Chips must be kept off the driving wedge of a lathe-loading gripper. The wedge lies in the middle of an 18 mm wide slot along the gripper's flat top, and the slot has to be covered there.

Requirements, in mm from the centre of that top face:
- The housing has M3 threads at (±21, ±18).
- Two jaws slide in the slot, 0.5 below the face. Each has a pad that rises 4 above the face and comes in to x ±27.
- The wedge rises to 0.5 below the face. While the piston is being screwed to it from below, the part must hold the wedge down.
- The top is flat to y ±28.
- Nothing may stand higher than the pads.
- It is wiped with wet cloths now and then.

Quantity: 500 a year.

This is a flat plate that gets wet at times and takes an upward push during assembly. Laser-cut stainless 304 does that without a coating.

It is 52 long, so the pads stop 1 mm short of each end. At 46 wide it leaves 1.6 mm of metal between each countersink and the edge.

The sheet is 2.28 thick. The countersinks are 6.72 wide over 3.6 holes and so go 1.56 deep, which leaves a land of 0.72 under each head. The screw heads lie just under the surface, and the whole stays below the 4 mm pads.

Corners have R5 and the upper edge is rounded by 0.3, as hands and cloths pass over it when the gripper is cleaned.

The model, in build123d:

```python
"""Centre cover."""

from build123d import *

EDGE = 0.3  # radius of the upper edge
COVER_L, COVER_W, COVER_R = 52, 46, 5
COVER_T = 2.28  # stock sheet that leaves a land under the countersinks
COVER_SCREW_X, COVER_SCREW_Y, COVER_HOLE, COVER_CSK = 21, 18, 3.6, 6.72
CORNERS = ((1, 1), (-1, 1), (-1, -1), (1, -1))
COVER_SCREWS = [(sx * COVER_SCREW_X, sy * COVER_SCREW_Y) for sx, sy in CORNERS]

with BuildPart() as cover:
    with BuildSketch():
        RectangleRounded(COVER_L, COVER_W, COVER_R)
    extrude(amount=COVER_T)
    fillet(cover.edges().group_by(Axis.Z)[-1], EDGE)
    with Locations(*((x, y, COVER_T) for x, y in COVER_SCREWS)):
        CounterSinkHole(COVER_HOLE / 2, COVER_CSK / 2, counter_sink_angle=90)

result = cover.part
```
